Beside each wheel of a field robot a low rail joins the front and rear legs. It carries the drive motor, a chain roller and a castor.

- It is welded between two upright faces 844 mm apart, each 30 mm wide. Distances below are from the front one.
- A wheel lug is welded underneath from 2 to 58 mm.
- The roller's bracket bolts on from below at 187 and 247 mm.
- The motor plate lies on top, with bolts at 332 and 512 mm. The castor plate also lies on top, with bolts at 599 and 815 mm. All bolts are M6, vertical and on the centreline.
- Peak drive: 580 N down at 217 mm, 350 N down at 332 mm and 350 N up at 512 mm.
- At most 30 mm wide, to leave room for the wheel.
- Mud, rain and a wet surface treatment after welding. 60 a year.

Bending decides the section. Treated as simply supported, the rail sees 107 N m at the bracket's rear bolt. I take 25 mm square 6061-T6 tube with 2 mm walls. Less the bolt holes it has about 870 mm³ of section modulus there, which gives 123 MPa, about half the yield. The hole is well away from the end welds, so the metal keeps its temper.

The tube is sawn to 844 mm and drilled. Each M6 bolt needs a sleeve inside, or it would squeeze the walls together. One wall is opened to 10.2 mm for a 10 mm sleeve and the other has 6.6 mm. The opened wall always faces the part that is bolted on: below for the roller bracket, above for the two plates. That part then covers the opening. Only the motor plate, which slides to tension the chain, leaves a strip bare under its 6.6 mm wide slots. So the sleeves are set in epoxy, and the drains take what water still gets in.

Two 5 mm drains go in the underside. The rear one is 15 mm from the end. The front one is at 75 mm, because the lug covers the tube up to 58 mm.

The part in FreeCAD (millimetres):

```python
"""Inner rail: z runs back from the front face, and y is up."""

import FreeCAD as App
import Part
from FreeCAD import Vector

SIDES = (-1, 1)  # toward the front, toward the rear
CLEAR = {3: 3.4, 4: 4.5, 5: 5.5, 6: 6.6, 8: 9, 10: 11}  # clearance holes, ISO 273 medium
DECK_L = 920
BEAM, WALL, TUBE_R = 40, 2, 2
BEAM_Y = (BEAM / 2, DECK_L - BEAM / 2)
SLEEVE_D = 10
SLEEVE_PLAY = 0.2
DRAIN, DRAIN_END, DRAIN_PAST_LUG = 5, 15, 75  # under each closed end, for weld gas, anodising bath and rain
CHANNEL_W = 36
RAIL = 25
INNER_FROM = BEAM_Y[0] + CHANNEL_W / 2
IDLER_Y = 255
BRACKET_PITCH = 60
MOTOR_BOLT_Y = (370, 550)
CASTOR_Y = 745
CASTOR_SCREW_Y = 108


def down_through(size, z, d, depth=None):
    return (Vector(0, size / 2, z), Vector(0, -1, 0), d, depth or size)


def up_through(size, z, d, depth=WALL):
    return (Vector(0, -size / 2, z), Vector(0, 1, 0), d, depth)


def sleeved(holes, d=SLEEVE_D):
    """The near wall is opened for a sleeve, which stands on the far wall."""
    return holes + [(mouth, way, d + SLEEVE_PLAY, WALL) for mouth, way, _, _ in holes]


BRACKET_BOLT_Y = [IDLER_Y + s * BRACKET_PITCH / 2 for s in SIDES]
RAIL_BOLT_Y = [*MOTOR_BOLT_Y, *(CASTOR_Y + s * CASTOR_SCREW_Y for s in SIDES)]
INNER_DRAINS = [up_through(RAIL, z, DRAIN) for z in (DRAIN_PAST_LUG, DECK_L - 2 * INNER_FROM - DRAIN_END)]
INNER_RAIL_HOLES = INNER_DRAINS + sleeved(
    [up_through(RAIL, y - INNER_FROM, CLEAR[6], RAIL) for y in BRACKET_BOLT_Y]
    + [down_through(RAIL, y - INNER_FROM, CLEAR[6]) for y in RAIL_BOLT_Y]
)


def drill(shape, holes):
    for mouth, way, d, depth in holes:
        shape = shape.cut(Part.makeCylinder(d / 2, depth + 2, mouth - way, way))
    return shape


w = RAIL
h = RAIL
z0 = 0
z1 = DECK_L - 2 * INNER_FROM
holes = INNER_RAIL_HOLES
wall = WALL

tube = Part.makeBox(w, h, z1 - z0, Vector(-w / 2, -h / 2, z0))
tube = tube.makeFillet(TUBE_R, [e for e in tube.Edges if e.BoundBox.ZLength > 1])
bore = Part.makeBox(w - 2 * wall, h - 2 * wall, z1 - z0 + 2, Vector(wall - w / 2, wall - h / 2, z0 - 1))

result = drill(tube.cut(bore), holes)
Part.show(result)
```
